A cabinet door turns on two fixed steel pins of 8 mm diameter, one standing up from the sill and one hanging from the lintel. This part goes between pin and door, eight to a cabinet and 1,600 a year. It enters from outside through a 10.5 mm hole in the door's 2 mm rim and is held in the reamed 10 mm bore of an 8 mm thick steel block right behind. The rim must stay 2.5 mm above the sill. The heaviest door weighs 27 kg, and someone may lean on its free edge with 200 N; that puts 465 N down on the lower hinge and about 97 N sideways on each. Nobody will oil it.

With no oil and a steel pin, I want a bearing metal that runs dry at low load, so it is phosphor bronze, turned and bored from bar.

A collar carries the door. Its thickness of 2.5 is the gap asked for, so the painted rim never rubs on the sill. At 16 outside and 8.1 inside it has 150 mm² of face, and 465 N gives 3.1 MPa. Sideways, 97 / (8 x 10) = 1.2 MPa.

The sleeve is 10 long, through the rim and the full block. Its seat of 10.05 is a press fit in the 10 mm bore, and a 0.4 chamfer leads it in. I bore it 8.1: pressing may close that by up to 0.05, and it must still turn freely on the pin.

CAD program (CadQuery, mm):

```python
"""Hinge bush."""

import cadquery as cq

SKIN = 2
THRUST = 2.5
BLOCK_T = 8
BUSH_D = 10

BUSH, BUSH_LEAD = (8.1, BUSH_D + 0.05, 16, SKIN + BLOCK_T), 0.4  # bore, seat, collar, length

bore, seat, collar, length = BUSH

result = (
    cq.Workplane("XZ")
    .polyline([
        (bore / 2, -THRUST),
        (collar / 2, -THRUST),
        (collar / 2, 0),
        (seat / 2, 0),
        (seat / 2, length - BUSH_LEAD),
        (seat / 2 - BUSH_LEAD, length),
        (bore / 2, length),
    ])
    .close()
    .revolve(360, (0, 0, 0), (0, 1, 0))
)
```
